A two-pan balance stands on this base inside a case. Places are (x, y) from the pillar's axis, +y to the back; heights from the underside.

- Room: x ±196, y -144 to 76.
- Pillar foot on top, 56 x 34 mm, with M4 bolts at (±21.5, 0).
- A shaft runs forward from the axis at height 10. Its eccentric, 8 mm wide, sweeps 9.5 mm radius under a 6 mm lift rod on the pillar's axis; its 9 mm hub reaches y -14.
- Two shaft brackets, 10 mm wide, reach height 14.5. They are held from below by 3 x 16 wood screws at x ±15, y -101 and -20.
- A 3 mm pin on the shaft at y -9 reaches 15 mm out. The base stops it 5° above level on either side.
- Three foot bushes, 10 mm across and 10 long, at (±165, -100) and (0, 60); their screws rise 5 mm further.
- Oval inlay, 41.5 x 27.5 x 1.5 mm, on top at (0, -89).
- Load 30 N; indoors. 200 a year.

Everything that moves the beam has to hide inside this base, so its thickness comes from the eccentric. That sweeps from 0.5 to 19.5 mm above the underside, and a 20 mm board just contains it. I use oak, planed and routed from both faces, with the grain along its 374 mm length. It is 190 mm deep.

A 24 mm well goes right through under the pillar. From there a channel 11 mm wide and 15.5 mm deep runs to the front edge for shaft and brackets, leaving 4.5 mm of wood above, but only 3 mm under the inlay's recess. The channel stops at the well, so the wood behind it, holed only for the back bush, carries the load across the middle.

The stop is the roof of a cross pocket, 12.8 mm up: 10 + 15 sin 5° + 1.5 cos 5°. Being wood, it can dent if the shaft is forced.

The bush holes are 16 mm deep, for the bush, 5 mm of screw travel and 1 mm spare. The bolt holes are 4.5 mm, the screw pilots 2.1 mm, and the inlay's recess 42 x 28 mm.

CAD program (OpenSCAD, mm):

```openscad
// Board.

$fn = 96;

CLEAR_M4 = 4.5;
WOOD_PILOT = 2.1;
WOOD_SCREW_L = 16;
BOARD_W = 374;
BOARD_FRONT = -115;
BOARD_BACK = 75;
BOARD_T = 20;
INLAY_Y = -89;
INLAY_W = 42;
INLAY_H = 28;
LEVELLING_FEET = [for (x = [-165, 165]) [x, -100]];
BACK_FOOT = [0, 60];
INLAY_T = 1.5;
BUSH_D = 10;
BUSH_L = 10;
LEVEL_TRAVEL = 5;
FEET = concat(LEVELLING_FEET, [BACK_FOOT]);
BASE_BOLT_X = 21.5;
KNOB_Y = BOARD_FRONT + 8;
CROSS_PIN = 3;
PIN_IN = 5;
SHAFT_FLOAT = 1;
CAM_W = 8;
CAM_HUB_L = 10;
PAST_CENTRE = 5;
STOP_REACH = 15;
STOP_W = 8;
WELL_D = 24;
CHANNEL_W = 11;
CHANNEL_DEEP = 15.5;
BRACKET_T = 10;
BRACKET_SCREW_X = 15;
SHAFT_H = BOARD_T / 2;
CAM_Y = -CAM_W / 2 - CAM_HUB_L;
BRACKET_YS = [KNOB_Y + SHAFT_FLOAT + BRACKET_T / 2, CAM_Y - SHAFT_FLOAT - BRACKET_T / 2];
STOP_DEEP = SHAFT_H + STOP_REACH * sin(PAST_CENTRE) + CROSS_PIN / 2 * cos(PAST_CENTRE);
BOTH = [-1, 1];
eps = 0.01;

// a round hole up from the underside
module bore(d, depth) {
    translate([0, 0, -eps])
        cylinder(d = d, h = depth + eps);
}

module inlay() {
    translate([0, INLAY_Y, BOARD_T - INLAY_T])
        linear_extrude(INLAY_T + eps)
            scale([INLAY_W / INLAY_H, 1])
                circle(d = INLAY_H);
}

module underside() {
    translate([-CHANNEL_W / 2, BOARD_FRONT - eps, -eps])
        cube([CHANNEL_W, -BOARD_FRONT + eps, CHANNEL_DEEP + eps]);

    // the stop pin meets this pocket's roof
    translate([0, CAM_Y + PIN_IN, 0])
        hull()
            for (s = BOTH)
                translate([s * STOP_REACH, 0, 0])
                    bore(STOP_W, STOP_DEEP);

    bore(WELL_D, BOARD_T + eps);

    for (s = BOTH)
        translate([s * BASE_BOLT_X, 0, 0])
            bore(CLEAR_M4, BOARD_T + eps);

    for (p = FEET)
        translate(p)
            bore(BUSH_D, BUSH_L + LEVEL_TRAVEL + 1);

    for (s = BOTH, y = BRACKET_YS)
        translate([s * BRACKET_SCREW_X, y, 0])
            bore(WOOD_PILOT, WOOD_SCREW_L);
}

module board() {
    difference() {
        translate([-BOARD_W / 2, BOARD_FRONT, 0])
            cube([BOARD_W, BOARD_BACK - BOARD_FRONT, BOARD_T]);
        inlay();
        underside();
    }
}

board();
```
